Inside each foam wing of a small drone, a swept carbon spar has to hand its load to a straight carbon socket. We need the piece that joins them, 1,000 a year, two to an aircraft and the same for both sides.

Datum: the socket's axis at the inboard end of the joint. The socket is 14 mm outside and runs straight outboard. The spar is 8 mm outside; its axis lies in the same level plane, 34.4 mm ahead of the datum, and closes on the socket at 17°. Both tubes are slid in and bonded. At 4 g the spar lifts with 125 N, midway along a joint some 40 mm long. The wing's upper skin is only 11 mm above the tubes' plane, and some foam must remain there.

Two bores at 17° to each other, closed all round, are awkward to mould or mill. Powder-printed PA12 makes them in one piece without tooling.

Each tube gets a collar 40 mm long with a 1.2 mm wall. The bores are 14.3 and 8.3 mm, 0.3 over the tubes, for glue, with a small lead-in at the inboard end. The larger collar reaches 8.35 mm above the tubes' plane, so nearly 3 mm of foam stays under the skin at the tightest place.

A 7 mm web joins the collars. Midway the axes are about 28.5 mm apart, so the load acts 20 mm from the socket's collar: 125 x 20 = 2,500 N·mm. Over a section of about 38 x 7 mm that is 8 MPa, low for this nylon. The web is symmetrical about the tubes' plane, so the piece turns over to serve the other wing.

The model, in build123d:

```python
"""Spar tie. Two closed collars on a web: it hands the spar's load to the main socket."""

from build123d import *

CUT_PLAY = 0.3  # across a laser-cut, printed or drilled seat
JOINT_X = 205
JOINERS = {"main": (492, 68.5, 12, 390), "front": (395, 72, 8, 280)}  # y, z, diameter, x of the socket's end
TUBE_WALL = 1
SPAR_D, SPAR_Z, SPAR_ENDS = 8, JOINERS["main"][1], [(JOINT_X, 421), (850, 618)]
TIE_X, TIE_L, TIE_WALL, TIE_WEB = 325, 40, 1.2, 7  # at 4 g the spar lifts its tie with 125 N and bears down on the root rib with 71
ON_BASE = (Align.CENTER, Align.CENTER, Align.MIN)


def spot(frame, *point):
    return list((frame * Location(point)).position)


ALONG_X = Plane.YZ.location
SPAR_RUN = Vector(SPAR_ENDS[1]) - Vector(SPAR_ENDS[0])
SPAR = Plane((*SPAR_ENDS[0], SPAR_Z), (-SPAR_RUN.Y, SPAR_RUN.X, 0), SPAR_RUN).location
SPAR_L = round(SPAR_RUN.length)
TIE = Pos(TIE_X, *JOINERS["main"][:2])
TIE_COLLARS = [(TIE * ALONG_X, JOINERS["main"][2] + 2 * TUBE_WALL), (SPAR * Pos(0, 0, (TIE_X - JOINT_X) * SPAR_L / SPAR_RUN.X), SPAR_D)]  # place, tube


def tie_web():
    """The outline of the spar tie between the axes of its collars."""
    socket, spar = ([tuple(spot(TIE.inverse() * place, 0, 0, along)[:2]) for along in (0, TIE_L)] for place, _ in TIE_COLLARS)
    return spar + socket[::-1]


with BuildPart() as tie:
    with BuildSketch():
        Polygon(*tie_web(), align=None)
    extrude(amount=TIE_WEB / 2, both=True)
    for place, d in TIE_COLLARS:
        bore = (d + CUT_PLAY) / 2
        with Locations(TIE.inverse() * place):
            Cylinder(bore + TIE_WALL, TIE_L, align=ON_BASE)
            Hole(bore)
            Cone(bore + CUT_PLAY, bore, CUT_PLAY, align=ON_BASE, mode=Mode.SUBTRACT)  # lead-in

result = tie.part
```
